One shaft closes and opens all three poles of a spring-driven switch, turning 70° in about 0.05 s. Positions run to the right from the outer face of the left bush.

- Bushes: bore 25.25, outer faces at 0 and 478. They also locate the shaft endways.
- Pole cranks: bore 25.2, centred at 39, 239 and 439. An interlock sector with the same bore is at 456.
- Driving sector: bore 25.2, from 491.5 to 501.5.
- Spring unit: a fixed cheek from 502 to 507 and a free-turning crank web from 507.5 to 513.5, both bored 16. From 519 on, the spring's rods cross the axis.

The shaft enters sideways through gates 26 wide. Estimated blows, still to be tested, are 310 N·m between driving sector and cranks, and 8 kN backward at the middle crank. A fixed steady with a 25.6 seat stands at 215 to 221 to take the latter. 300 a year, indoors, greased.

I start from 25 mm bar in S355, turned only where something has to run or clip on. It passes the 26 mm gates, fits the bushes, and gives every crank and sector its full diameter to be welded to.

The driving sector sits at the end of that full diameter. Beyond it the shaft steps down to a journal of 15.9 mm, which runs in the cheek, carries the loose crank web and ends flush with the web at 513.5, clear of the spring's rods.

A groove outside each bush keeps the shaft in place. The left one takes a circlip over the end. On the right the welded sector blocks that way, so the groove is 2.1 wide and 24 in diameter, for an E-clip pushed on from the side. This is the weakest section in torsion: 16 × 310,000 / (π × 24³) = 114 MPa.

The shaft relies on its steady. Between the bushes alone, 8 kN × 470 mm / 4 would bend it at about 610 MPa.

CAD program (CadQuery, mm):

```python
"""Main shaft. Its sector is welded on at the full diameter, and shuts the right bush in; the journal beyond carries the spring crank.

Drawn along z from its left end, which lies 4.2 to the left of the left bush's outer face.
"""

import cadquery as cq

SIDES = (-1, 1)
RUNNING = 0.1
EDGE = 0.5
CIRCLIP = {20: (19, 2.6, 4), 25: (23.9, 3, 4.4)}  # DIN 471: groove, ring width, lug
CIRCLIP_SLOT = 1.3
E_CLIP = (44, 24, 2)
E_CLIP_SLOT = 2.1
SWITCH_X = -31
STEEL_T = 3
WEB_X = 232
SHAFT_D = 25
BUSH_FLANGE = (40, 4)
CLIP_X = WEB_X + STEEL_T + BUSH_FLANGE[1] + 0.2
SHAFT_START = SWITCH_X - CLIP_X - 4
SHAFT_GROOVES = [SWITCH_X + s * (CLIP_X + CIRCLIP_SLOT / 2) - CIRCLIP_SLOT / 2 - SHAFT_START for s in SIDES]  # from the left end
CHEEK_X, CHEEK_T, CHEEK_GAP, SIDE_PLAY = 232, 5, 43, 0.5
UNIT_X = CHEEK_X + CHEEK_T + CHEEK_GAP / 2
JOURNAL_D = 16
PLATE_T = 6
THROW_SEAT_L = CHEEK_GAP - 2 * (PLATE_T + SIDE_PLAY)
SHAFT_SECTOR_T = 10
SHAFT_SECTOR_X = CHEEK_X - SIDE_PLAY - SHAFT_SECTOR_T


def sleeve(outer, bore, length):
    return cq.Workplane("XY").circle(outer / 2).circle(bore / 2).extrude(length)


def grooved_shaft(end, groove=(CIRCLIP[SHAFT_D][0], CIRCLIP_SLOT)):
    """Bright bar along z, with a circlip's groove outside the left bush and that groove outside the right one."""
    shaft = (
        cq.Workplane("XY")
        .circle(SHAFT_D / 2)
        .extrude(end - SHAFT_START)
        .edges("%CIRCLE")
        .chamfer(EDGE)
    )
    for z, sizes in zip(SHAFT_GROOVES, ((CIRCLIP[SHAFT_D][0], CIRCLIP_SLOT), groove)):
        shaft = shaft.cut(sleeve(SHAFT_D + 2, *sizes).translate((0, 0, z)))
    return shaft


journal = (
    cq.Workplane("XY")
    .workplane(offset=SHAFT_SECTOR_X - SHAFT_START)
    .circle((JOURNAL_D - RUNNING) / 2)
    .extrude(UNIT_X - THROW_SEAT_L / 2 - SHAFT_SECTOR_X)
    .faces(">Z")
    .edges()
    .chamfer(EDGE)
)

result = grooved_shaft(SHAFT_SECTOR_X + SHAFT_SECTOR_T, (E_CLIP[1], E_CLIP_SLOT)).union(journal)
```
